Flux must fall just beside the tip of a welding torch, so the mouth of its rubber hose has to be held there. The torch is an upright copper tube, 22 mm in diameter, and its axis is the datum. Where the holder sits, 10 mm above the tube's end, the hose's centreline is 55 mm from that axis, and the hose leans about 42° from the vertical, toward the torch. It is 33 mm in outside diameter. The load is only the hose's own spring, but arc heat and spatter are near. The holder must slide off for service. 40 a year.

Heat and spatter rule out plastic, so this is a flat piece of S235, 10 mm thick, laser-cut and zinc plated.

A hose that leans needs a slot, not a round hole. Through 10 mm of plate it takes 33 / cos 42° + 10 x tan 42° = 53.4 mm, so the slot is 54 mm long and 34 wide. It runs from 28 to 82 mm from the torch's axis. 10 mm of plate remains round its sides and outer end.

The hole for the torch is 22.3 mm, an easy sliding fit. One M5 set screw from the free end clamps it, with almost 16 mm of thread in the edge of the plate. The outline is a plain rounded strip, 119 x 54 mm, with no corners to catch cables.

The part in build123d (millimetres):

```python
"""Hose guide."""

from build123d import *

TORCH_D = 22
HOSE_D = 33
HOSE_GUIDE = (119, 54, 10)
HOSE_SLOT = (28, 82)
X, Y, Z = Vector(1, 0, 0), Vector(0, 1, 0), Vector(0, 0, 1)
DOWN = (Align.CENTER, Align.CENTER, Align.MAX)


def at(x=0, y=0, z=0, up=Z, along=None):
    """A place whose z axis points up and whose x axis points along."""
    return Location(Plane((x, y, z), x_dir=along if along is not None else Y if abs(up.X) > 0.9 else X, z_dir=up))


def drill(places, d, depth):
    with Locations(*places):
        Cylinder(d / 2, depth, align=DOWN, mode=Mode.SUBTRACT)


length, width, thick = HOSE_GUIDE
with BuildPart() as guide:
    with BuildSketch():
        with Locations(((length - width) / 2, 0)):
            SlotOverall(length, width)
        with Locations((sum(HOSE_SLOT) / 2, 0)):
            SlotOverall(HOSE_SLOT[1] - HOSE_SLOT[0], HOSE_D + 1, mode=Mode.SUBTRACT)
    extrude(amount=thick)
    drill([Pos(0, 0, thick)], TORCH_D + 0.3, thick)
    drill([at(-width / 2, 0, thick / 2, -X)], 5, width / 2)

result = guide.part
```
